**Background:** A machining centre's tool changer lowers its arm by 115 mm to pull two tools, turns it, and raises it again. This cam carries the arm through a lever.

**Requirements** (positions from the cam shaft's axis)
- Lever pivot: 132 mm to the rear, 95 mm up. The cam's roller, 19 mm across and 11 mm wide, sits 132 mm in front of the pivot; the arm hangs at 320 mm.
- Arm up from 0 to 84°, down from 144 to 244°, up again from 304 to 360°. One turn, anticlockwise seen from the lever, takes 2.5 s; the next change runs backwards.
- Arm and tools weigh 27 kg. Pressing a tool home takes another 200 N.
- Shaft: 25 mm, with an 8 mm key that points to the rear at 0°.
- The cam sits in a 14 mm deep pocket of a disc, whose wall drives the roller back down. The lever passes 16 mm from the pocket's floor.
- Oil bath. 120 a year.

The cam only has to push the arm up, so it is a plain disc with one working edge. Its radius runs from 109 mm with the arm up to 62 mm with it down. Both moves are harmonic, which limits the arm to 57.5 × (π / 0.417)² = 3300 mm/s².

At the roller the load is (27 × 9.81 + 200) × 320 / 132 = 1.13 kN. On 11 mm of width, at the edge's tightest curve, that presses with about 710 N/mm². The edge meets this at every change, so I take 16MnCr5, milled from plate and case hardened.

The cam is 14 mm thick and ends flush with the pocket, 2 mm short of the lever. The bore is ground to 24.98 mm for a press fit, and the keyway fixes the timing. Nothing can grip behind a cam in a pocket, so three M8 threads take a puller. They lie at 43 mm radius, which leaves at least 14 mm to the edge.

CAD program (OpenSCAD, mm):

```openscad
// Lift cam, drawn at 0 degrees. The shaft's axis is the x axis, which points to the lever; y points to the rear and z up.
// The pocket's floor is at x = 270. CAM_AXIS and LEVER_PIVOT are (y, z) from the tool magazine's axis.

$fn = 96;

HUB_KEYWAY = 3.3;
CAM_AXIS = [113, -25];
CAM_X = [238, 284];
GROOVE_DEPTH = 14;
ROLLER = 19;
CAM_SHAFT = 25;
CAM_KEY_SIZE = [8, 7, 50];
ARM_DROP = 115;
// Cam angle and the arm's drop there
CAM_TIMING = [[0, 0], [64, 0], [84, 0], [144, ARM_DROP], [244, ARM_DROP], [304, 0], [324, 0], [360, 0]];
LEVER_PIVOT = [245, 70];
LEVER_SHORT = 132;
LEVER_LONG = 320;
PULLER = 8;

function polar(radius, degrees) = radius * [cos(degrees), sin(degrees)];

CAM_PULLERS = [for (a = [60, -45, -135]) polar(43, a)];

// The arm's drop at a cam angle; each move is harmonic.
function arm_motion(angle) =
    let (
        i = [for (k = [1 : len(CAM_TIMING) - 1]) if (angle <= CAM_TIMING[k][0]) k][0],
        start = CAM_TIMING[i - 1],
        end = CAM_TIMING[i],
        share = (1 - cos(180 * max(angle - start[0], 0) / (end[0] - start[0]))) / 2
    )
    start[1] + (end[1] - start[1]) * share;

function lever_roller_at(angle) =
    let (tilt = asin((ARM_DROP / 2 - arm_motion(angle)) / LEVER_LONG))
    LEVER_PIVOT - CAM_AXIS + polar(LEVER_SHORT, 180 - tilt);

// The roller's middle, seen from the turning cam
function track(angle) =
    let (p = lever_roller_at(angle))
    [p.x * cos(angle) + p.y * sin(angle), p.y * cos(angle) - p.x * sin(angle)];

// Points at an offset outward from the path of a roller's middle.
function cam_flank(offset, angles) = [
    for (a = angles)
        let (way = track(a + 0.01) - track(a - 0.01), w = way / norm(way))
        track(a) + [-w.y, w.x] * offset
];

module lift_profile(offset) {
    polygon(cam_flank(offset, [0 : 359]));
}

module cam_bore(pullers) {
    for (p = pullers)
        translate(p) circle(d = PULLER);
    circle(d = CAM_SHAFT - 0.02);
    translate([0, -CAM_KEY_SIZE[0] / 2])
        square([CAM_SHAFT / 2 + HUB_KEYWAY, CAM_KEY_SIZE[0]]);
}

module cam() {
    translate([CAM_X[1] - GROOVE_DEPTH, 0, 0])
        rotate([90, 0, 90])
            linear_extrude(GROOVE_DEPTH)
                difference() {
                    lift_profile(-ROLLER / 2);
                    cam_bore(CAM_PULLERS);
                }
}

cam();
```
